We need a stiffener for the inside of a gantry's upper bend. A moving cabin hangs from the overhang and bends each side's corner with up to 3.4 kN m, which squeezes the inner side.

Datum: the point where the column's front face meets the underside of the sloping knee. From there the column's face runs straight down. The knee's underside rises forward at 44° for 333 mm, to the beam's underside, which runs on level. All three are 100 mm square tubes with 10 mm corner radii.

The stiffeners stand in pairs, one near each edge of the tubes. A 3 mm strip will be rolled to follow your free edge and welded between the two. Indoors, painted with the gantry. Two per side, 24 a year.

Two thin plates with a strip between them make a closed box, which stiffens the bend more than one thick plate on the centreline. Each is 4 mm S235, laser cut, because the outline has to follow three tube faces and a curve.

The plate runs 139 mm down the column and 131 mm along the beam, so its ends lie well clear of the two mitre welds. Left sharp, its two inner corners would sit right on those welds, with no room for the beads. So each corner is snipped off 15 mm back along both faces, which leaves nearly 6 mm for the bead. The free edge is hollow, with a radius of 560 mm. One constant radius means the closing strip can be rolled in a single setting.

Both tips end in a 5 mm blunt edge, since a feather edge would burn away in welding. The plates stand on the tubes' flat faces, just inside the corner radii, where a fillet weld has a proper seat.

The model, in FreeCAD:

```python
"""Gusset. The part's origin is the centre of its curved edge: x runs rearward, y up, z across the gantry.

The corner between column and knee, the brief's datum, lies at (539, 308).
The places below are the gantry's own: x from the columns' rear faces, forward negative, and z from the floor.
"""

import FreeCAD as App
import Part
from FreeCAD import Vector
from math import cos, radians, sin, tan

Z = Vector(0, 0, 1)


def slope(angle):
    """The direction that runs forward and rises by an angle."""
    return Vector(-cos(radians(angle)), 0, sin(radians(angle)))


TUBE = 100
FRAME_HALF = 415
TOP_Z = 2400
SIDE_Y = FRAME_HALF - TUBE / 2
COLUMN_X = -TUBE / 2
BEAM_Z = TOP_Z - TUBE / 2
SOFFIT_Z = TOP_Z - TUBE
KNEE_Z = 2090
KNEE_ANGLE = 44
KNEE_LOW = Vector(COLUMN_X, -SIDE_Y, KNEE_Z)
KNEE_HIGH = KNEE_LOW + slope(KNEE_ANGLE) * ((BEAM_Z - KNEE_Z) / sin(radians(KNEE_ANGLE)))
GUSSET_T = 4
GUSSET_LOW_Z = 1930
GUSSET_FRONT_X = -470
GUSSET_TIP = 5
GUSSET_R = 560
GUSSET_SNIP = 15  # back along both faces, clear of the mitre welds


def gusset_arc():
    """The ends of the gusset's curved edge, and its centre, as (x, z)."""
    a, b = Vector(-TUBE - GUSSET_TIP, GUSSET_LOW_Z, 0), Vector(GUSSET_FRONT_X, SOFFIT_Z - GUSSET_TIP, 0)
    return a, b, (a + b) * 0.5 + Z.cross(b - a).normalize() * (GUSSET_R ** 2 - (b - a).Length ** 2 / 4) ** 0.5


a, b, centre = gusset_arc()
low = Vector(-TUBE, KNEE_Z - TUBE / 2 * tan(radians(45 - KNEE_ANGLE / 2)), 0)
high = Vector(KNEE_HIGH.x - TUBE / 2 * tan(radians(KNEE_ANGLE / 2)), SOFFIT_Z, 0)
along_knee = (high - low).normalize() * GUSSET_SNIP
snips = (low - Vector(0, GUSSET_SNIP, 0), low + along_knee, high - along_knee, high - Vector(GUSSET_SNIP, 0, 0))
corners = (a, Vector(-TUBE, GUSSET_LOW_Z, 0), *snips, Vector(GUSSET_FRONT_X, SOFFIT_Z, 0), b)
outline = Part.makePolygon([p - centre for p in corners])
arc_middle = ((a + b) * 0.5 - centre).normalize() * GUSSET_R
arc = Part.Arc(b - centre, arc_middle, a - centre).toShape()
profile = Part.Face(Part.Wire(outline.Edges + [arc]))
profile.translate(Vector(0, 0, -GUSSET_T / 2))
gusset = profile.extrude(Vector(0, 0, GUSSET_T))

result = gusset
Part.show(result)
```
